One of two guides under a lifting plate. It receives one side of a wafer's film frame and presses it down round a ring. Origin: ring centre, plate underside; x points away from the loader.

- Frame: 1.2 thick, 250 bore, 296 round with a flat at y = 138, entering along +x up to 0.2 mm high or low.
- Stop it at the notch root at (129, 64), and hold it there with a 3 to 5 N detent.
- Plate down: table 16 mm below, lip of the 244 mm ring 5 mm below. The frame's underside must then be at least 4.5 mm under the lip.
- Tape pushes up with 300 N on this side.
- Keep free: y below 25 on the loader's half, below 7.5 on the other, and 12.7 mm rods at (±137, 153).
- Plate holes: M3 at (−90, 165), (15, 150), (98, 165); 4 mm pins at (−105, 152), (60, 152).
- Earth the frame. 20 a year.

Carrying and pressing are separate jobs. A ledge carries the frame's flat while it slides in; a curved face above presses it when the plate drops.

I mill the guide from 20 mm 6061-T6 to 15.5 mm, 0.5 mm short of the table. The groove is 2.5 mm high and ends at y = 138.5. The ledge reaches 7 mm under the flat. The pressing face lies 9 mm below the plate, so the frame's underside ends at 10.2, 5.2 mm under the lip. Its inner radius of 128 mm clears the ring by 6 mm.

On the loader's side a lip 4.5 mm thick carries the pressing face on to y = 27. The ledge falls 3.5 mm over its first 30 mm, and the mouth flares, to catch a low or crooked frame.

A reamed hole takes a 4 mm stop pin at x = 131, and an M6 thread the ball plunger. Heel and corner are cut back round the rods. It is anodised, with seat, ledge and pressing face bare.

The model, in FreeCAD:

```python
"""Far frame guide. Origin: ring centre, at the guide's underside, 15.5 below the plate's underside; z points up to the plate."""

import math
import FreeCAD as App
import Part
from FreeCAD import Vector

lead_in = 0.4
tight = -0.02
corner_r = 7
frame_flats = 276
frame_stop_x = 131
frame_stop_y = 64
top_l = 350
finger_slot = 50
guide_x, guide_y, frame_guide_h, groove_z, groove_w = (-top_l / 2, 150), (131, 171), 15.5, 4, 2.5
guide_gap, guide_corner, guide_heel, mouth_y = 16, 110, -120, 144  # the guides leave room for the frame sensor and for a spanner on each rod
press_r, lip_r, lip_angle, lip_t, lip_x, lip_y = 128, 154, 138, 4.5, -146, (finger_slot / 2 + 2, 52)
ledge_ramp, lip_ramp, mouth_flare = (30, 3.5), (10, 4), 2.5  # lead-ins below, above (length, rise) and at the side
plunger_x = -55
plunger_y = 153.5
plunger_notch = 34
PITCH = {3: 0.5, 4: 0.7, 5: 0.8, 6: 1, 8: 1.25}
UP = Vector(0, 0, 1)


def polar(r, angle):
    return r * math.cos(math.radians(angle)), r * math.sin(math.radians(angle))


def tapped(d, at, out, depth):
    """A blind tapped hole that opens toward `out`, with its tap drill."""
    return [
        Part.makeCylinder(d / 2, depth, at, -out),
        Part.makeCylinder((d - PITCH[d]) / 2, depth + 2 * PITCH[d], at, -out),
    ]


def reamed(d, at, out, depth, blind=False):
    """A reamed hole that opens toward `out`, with its lead-in."""
    tools = [
        Part.makeCylinder(d / 2, depth, at, -out),
        Part.makeCone(d / 2 + lead_in, d / 2 - lead_in, 2 * lead_in, at, -out),
    ]
    if blind:
        tools.append(Part.makeCylinder(round(d) / 2 - 0.1, depth + 0.6, at, -out))
    return tools


def slab(xs, ys, zs):
    """A box between limits."""
    return Part.makeBox(xs[1] - xs[0], ys[1] - ys[0], zs[1] - zs[0], Vector(xs[0], ys[0], zs[0]))


def outline(points, rounded=(), r=corner_r):
    """A polygon, with the corners of the given numbers rounded."""
    points = [Vector(*p) for p in points]
    corners = []
    for k, p in enumerate(points):
        if k in rounded:
            a = (points[k - 1] - p).normalize()
            b = (points[(k + 1) % len(points)] - p).normalize()
            half = a.getAngle(b) / 2
            reach = r / math.tan(half)
            middle = p + (a + b).normalize() * (r / math.sin(half) - r)
            corners.append((p + a * reach, middle, p + b * reach))
        else:
            corners.append((p,))
    edges = []
    for k, corner in enumerate(corners):
        edges.append(Part.makeLine(corners[k - 1][-1], corner[0]))
        if len(corner) == 3:
            edges.append(Part.Arc(*corner).toShape())
    return Part.Face(Part.Wire(edges))


guide_screw_at = [(-90, 165), (15, 150), (98, 165)]
guide_dowel_x, guide_dowel_y = (-105, 60), 152


def guide_holes():
    tools = []
    for x, y in guide_screw_at:
        tools += tapped(3, Vector(x, y, frame_guide_h), UP, 8)
    tools += reamed(4 + tight, Vector(frame_stop_x, frame_stop_y, frame_guide_h), UP, frame_guide_h - groove_z - groove_w)
    tools += tapped(6, Vector(plunger_x, plunger_y, groove_z + groove_w / 2), Vector(0, 1, 0), 17)
    for x in guide_dowel_x:
        tools += reamed(4 + tight, Vector(x, guide_dowel_y, frame_guide_h), UP, 8, True)
    return tools


groove_y, press_z = frame_flats / 2 + 0.5, groove_z + groove_w
lip_root = polar(lip_r, lip_angle)


def guide_plan():
    (x0, x1), (y0, y1) = guide_x, guide_y
    left, right = plunger_x - plunger_notch / 2, plunger_x + plunger_notch / 2
    edge = [
        (lip_x, lip_y[0]), (lip_x, lip_y[1]), lip_root, (lip_root[0], y0), (x0, y0), (x0, mouth_y), (guide_heel, mouth_y), (guide_heel, y1),
        (left, y1), (left, plunger_y), (right, plunger_y), (right, y1), (guide_corner, y1), (x1, guide_corner), (x1, guide_gap / 2), (0, guide_gap / 2), (0, lip_y[0]),
    ]
    return outline(edge, (2, 6, 9, 10))


def lip_relief():
    """What is taken off the top of the lip."""
    return outline([polar(press_r - 10, lip_angle), polar(lip_r + 12, lip_angle), (lip_x - 12, lip_y[1]), (lip_x - 12, lip_y[0] - 12), (10 - press_r, lip_y[0] - 12)])


def guide_mouth():
    """The way in over the ledge; it flares toward the loader."""
    x0, y0, run = guide_x[0], guide_y[0] - 10, ledge_ramp[0]
    return outline([(x0 - run / 2, y0), (lip_root[0], y0), (lip_root[0], groove_y), (x0 + run, groove_y), (x0 - run / 2, groove_y + 1.5 * mouth_flare)], (2,))


x0, y0 = guide_x[0], guide_y[0]
ledge_top, lip_foot = x0 + ledge_ramp[0], lip_x + lip_ramp[0]

ledge = outline([(x0, 0, 0), (x0, 0, groove_z - ledge_ramp[1]), (ledge_top, 0, groove_z), (0, 0, groove_z), (0, 0, 0)])
way_in = guide_mouth().extrude(UP * frame_guide_h).cut(ledge.extrude(Vector(0, guide_y[1], 0)))

guide = guide_plan().extrude(UP * frame_guide_h)
guide = guide.cut(Part.makeCylinder(press_r, frame_guide_h))
guide = guide.cut(slab(guide_x, (0, y0), (0, press_z)))
guide = guide.cut(slab(guide_x, (y0, groove_y), (groove_z, press_z)))
guide = guide.cut(way_in)
guide = guide.cut(lip_relief().translated(UP * (press_z + lip_t)).extrude(UP * frame_guide_h))
lip_lead_in = outline([(lip_x, 0, press_z), (lip_foot, 0, press_z), (lip_x, 0, press_z + lip_ramp[1])])
guide = guide.cut(lip_lead_in.extrude(Vector(0, lip_root[1], 0)))
for tool in guide_holes():
    guide = guide.cut(tool)

result = guide.removeSplitter()
Part.show(result)
```
